We need 2,000 a year of the upper deck of a small quadcopter, which carries a 0.2 kg battery held by a 12 mm strap and presses on it with 9 N at full thrust. Measured from the centre line at the front motors (x sideways, y aft), it is screwed with M2 to posts at (±17.2, -18), (±10, 6.8), (±10, 42.8) and (±8, 89.5), and it holds the upper tabs of two side panels, each 1.6 x 5.7 mm, centred at (±15.9, -6.4). A camera hood up to 20 mm wide rises through the deck's level ahead of y -12 when tilted, and two battery leads of 2.4 mm come up side by side near the centre line at y 88.

Put the whole 9 N in the middle of the longest span, 46.7 mm between posts, and the bending moment is 105 N mm. Take it at the strap slot 8 mm ahead, where the deck is 22.6 mm wide and the 13 mm slot leaves 9.6 mm. In 1.6 mm sheet that gives 105 / (9.6 x 1.6² / 6) = 26 MPa, which glass-epoxy laminate bears easily. It is lighter than aluminium and is routed in one flat profile.

The two strap slots are 13 x 3 mm, at y 27.7 and 58.1, so the strap loops under the deck between them. The other windows save mass.

At the front, two horns reach the foremost posts and leave an opening that widens forward for the hood. The tail is forked down to y 85.4, so the battery leads lie in an open notch and the deck lifts off without unsoldering them. The tab slots have 0.2 mm of play and relieved corners.

The part in build123d (millimetres):

```python
"""Top plate."""

from math import radians, tan
from build123d import *

PLATE_T = 1.6
NOSE_POST, FRONT_POST, MID_POST, TAIL_POST = (17.2, -18), (10, 6.8), (10, 42.8), (8, 89.5)
M2_CLEAR = 2.2
SIDE_X, TAB_Y, TAB_L = 15.1, -6.4, 5.7
TAB_PLAY, RELIEF_R, RELIEF_INSET = 0.2, 0.55, (0.2, 0.5)
TOP_EDGE = [(7.4, -5.1, 2.5), (14, -22.3, 3.5), (20.8, -21, 3.5), (18.4, -9.2, 10), (18.4, -1.5, 10), (11.3, 14.5, 10), (11.3, 39.6, 1.5),
            (12.9, 41.2, 2.6), (12.9, 44.4, 2.6), (11.3, 46, 1.5), (11.3, 64, 3), (9.6, 67.6, 4), (8.9, 78, 20), (10.6, 90.2, 2),
            (7.7, 94.6, 0.6), (6, 92.2, 2), (3, 85.4, 3.5)]
TOP_WINDOWS = [[(1.5, 11.9, 0.6), (1.5, 5.2, 0.6), (6.3, 2.2, 3), (10.2, -2.6, 0.9), (12, -0.9, 0.9), (9.6, 2.6, 3), (6.8, 5, 3), (3.9, 11.9, 0.6)],
               [(7.8, 22.9, 0.9), (1.7, 18.8, 0.8), (1.7, 15.6, 0.8), (5.3, 15.5, 1), (7.8, 12.9, 0.8)],
               [(2.1, 34.2, 0.8), (6.5, 34.2, 0.8), (6.5, 40, 0.8), (2.1, 40, 0.8)],
               [(2.1, 44.2, 0.8), (6.5, 44.2, 0.8), (6.5, 52.8, 0.8), (2.1, 52.8, 0.8)],
               [(2, 61.4, 0.8), (6.9, 61.4, 0.8), (6.7, 66, 1), (4.6, 66.1, 1), (2, 63.8, 0.8)],
               [(7.1, 84.9, 0.9), (1.5, 82.2, 0.8), (1.5, 77.5, 0.8), (5.9, 75.2, 0.9)]]
TOP_HEXAGON = [(0, 67.1, 1), (4, 69.3, 1), (4, 72.6, 1), (0, 74.8, 1)]
STRAP_SLOT, STRAP_SLOT_Y = (13, 3), (27.7, 58.1)


def pair(x, y):
    """A place and its mirror image across the centre line."""
    return [(x, y), (-x, y)]


def flipped(corners):
    return [(-x, y, r) for x, y, r in reversed(corners)]


def symmetric(half):
    return half + [c for c in flipped(half) if c[0]]


def rounded(corners, plane=Plane.XY):
    """A polygon with a radius at each corner; a radius shrinks where its sides are too short for it."""
    if sum(a[0] * b[1] - b[0] * a[1] for a, b in zip(corners, corners[1:] + corners[:1])) < 0:
        corners = corners[::-1]
    points = [Vector(x, y) for x, y, _ in corners]
    ways = [((points[k - 1] - p).normalized(), (points[(k + 1) % len(points)] - p).normalized()) for k, p in enumerate(points)]
    halves = [radians(a.get_angle(b)) / 2 for a, b in ways]
    wanted = [c[2] / tan(h) for c, h in zip(corners, halves)]
    share = [min(1, 0.98 * (p - points[k - 1]).length / max(wanted[k] + wanted[k - 1], 1e-9)) for k, p in enumerate(points)]
    legs = [w * min(share[k], share[(k + 1) % len(points)]) for k, w in enumerate(wanted)]
    edges = []
    for k, (p, (back, on), leg) in enumerate(zip(points, ways, legs)):
        edges.append(Edge.make_line(points[k - 1] + ways[k - 1][1] * legs[k - 1], p + back * leg))
        if leg > 1e-6:
            edges.append(Edge.make_tangent_arc(p + back * leg, -back, p + on * leg))
    return Face(Wire(edges)).transform_shape(plane.reverse_transform)


def tab_slots():
    """Close round the side plates' tabs, with a relief at each corner."""
    slot = (PLATE_T + TAB_PLAY, TAB_L + TAB_PLAY)
    with BuildSketch() as slots:
        with Locations(pair(SIDE_X + PLATE_T / 2, TAB_Y)):
            Rectangle(*slot)
            with GridLocations(*(side - 2 * inset for side, inset in zip(slot, RELIEF_INSET)), 2, 2):
                Circle(RELIEF_R)
    return slots.sketch


with BuildPart() as plate:
    with BuildSketch():
        add(rounded(symmetric(TOP_EDGE)))
        for window in TOP_WINDOWS:
            add([rounded(window), rounded(flipped(window))], mode=Mode.SUBTRACT)
        add(rounded(symmetric(TOP_HEXAGON)), mode=Mode.SUBTRACT)
        with Locations([(0, y) for y in STRAP_SLOT_Y]):
            RectangleRounded(*STRAP_SLOT, 0.6, mode=Mode.SUBTRACT)
        add(tab_slots(), mode=Mode.SUBTRACT)
        with Locations([p for post in (NOSE_POST, FRONT_POST, MID_POST, TAIL_POST) for p in pair(*post)]):
            Circle(M2_CLEAR / 2, mode=Mode.SUBTRACT)
    extrude(amount=PLATE_T)

result = plate.part
```
